- Carries one front corner of a mower deck and sets its height; two per machine, 1,000 a year.
- Datum: pivot axis, at the 50 mm cut; sizes are rearward and upward.
- Pivot: 16 mm pin at (0, 0).
- Adjusting strut and tie rod: 10 mm pin at (40, 70), 490 N from the strut.
- Cross bar to the opposite side: 22 mm tube at (25, 110), fixed rigidly to this part.
- Deck hanger: M8 bolt at (143, -147), screwed into a 22 mm boss on the inner face.
- It swings from -14 to +32.6 degrees.
- Room: 14.5 mm between the boss's seat and the frame rail outside, with space left for sway.
- Loads at the hanger: 100 N of weight, more on bumps, and 280 N sideways on a 45 degree bank if one side takes it all.
- Outdoors, mud and clippings.

Sideways load decides this part. The hanger is 205 mm from the pivot, and 280 N there bends the lever across its thin direction. A flat 6.35 mm plate uses less than half of the 14.5 mm available and leaves 8 mm to the rail.

The two arms meet at the pivot in a knee. A 50 mm radius blends it, so the inner corner is no notch and the section near the pivot is wider. Where the blend ends, 47 mm from the pivot, the arm is 39 mm wide. There 280 N x 158 mm on 264 mm³ gives 168 MPa, under the 235 MPa yield of S235.

All holes lie in one plane, so laser cutting gives the outline and their spacing in one step. The pivot has a 42 mm eye with a 16.3 mm hole. The 22.2 mm hole lets the cross bar pass through for a weld all round, and the 8.2 mm hole locates the boss. A hollow curve joins the link pin's eye to the bar's.

The model, in build123d:

```python
"""Front lever."""

from collections import namedtuple
from math import acos, atan2, cos, degrees, hypot, radians, sin
from build123d import *

LEVER_T = 6.35
PIVOT_D = 16
PIN_D = 10
BAR_AT, PIN_AT, HANGER_AT, SCALLOP = (25, 110), (40, 70), (143, -147), (66, 99, -24)
KNEE_R = 50  # blends the front lever's two arms, behind the rail
BAR_D = 22
Bolt = namedtuple("Bolt", "d thread flats head shoulder_d shoulder pilot_d pilot", defaults=(0, 0))  # thread, head, shoulder and pilot: each a width and a length
HANGER_BOLT = Bolt(8, 13.5, 19, 7, 14, 7.1)


def polar(r, angle, centre=(0, 0)):
    return (centre[0] + r * cos(radians(angle)), centre[1] + r * sin(radians(angle)))


def tangents(circles):
    """For circles (x, y, r) in anticlockwise order: the outward direction of each straight run to the next circle."""
    return [degrees(atan2(b[1] - a[1], b[0] - a[0]) - acos((a[2] - b[2]) / hypot(b[0] - a[0], b[1] - a[1]))) % 360 for a, b in zip(circles, [*circles[1:], circles[0]])]


def wrapped(circles, grow=0):
    """The face inside a band drawn tight round these circles; one of negative radius presses it in from outside."""
    ways, edges = tangents(circles), []
    for k, (x, y, r) in enumerate(circles):
        start, way, after = ways[k - 1], ways[k], circles[(k + 1) % len(circles)]
        turn = (way - start) % 360 - 360 * (r < 0)
        edges.append(Edge.make_three_point_arc(*(polar(r + grow, start + turn * f, (x, y)) for f in (0, 0.5, 1))))
        edges.append(Edge.make_line(polar(r + grow, way, (x, y)), polar(after[2] + grow, way, after)))
    return Face(Wire(edges))


def lever_plate(*arms):
    """An arm reaches from the pivot to each group of circles; the lower one carries the deck."""
    with BuildSketch() as s:
        for arm in (*arms, [(*HANGER_AT, 15)]):
            add(wrapped([(0, 0, 21), *arm]))
        Circle(PIVOT_D / 2 + 0.15, mode=Mode.SUBTRACT)
        with Locations(PIN_AT):
            Circle(PIN_D / 2 + 0.15, mode=Mode.SUBTRACT)
    return s.sketch


plate = lever_plate([(*PIN_AT, 13), SCALLOP, (*BAR_AT, 16.5)])
with BuildPart() as p:
    extrude(plate, amount=LEVER_T)
    knee = p.edges().filter_by(Axis.Z).sort_by_distance((2 * PIVOT_D, 0, 0))[0]
    fillet(knee, KNEE_R)
    for at, d in ((BAR_AT, BAR_D + 0.2), (HANGER_AT, HANGER_BOLT.d + 0.2)):
        with Locations(at):
            Hole(d / 2)

result = p.part
```
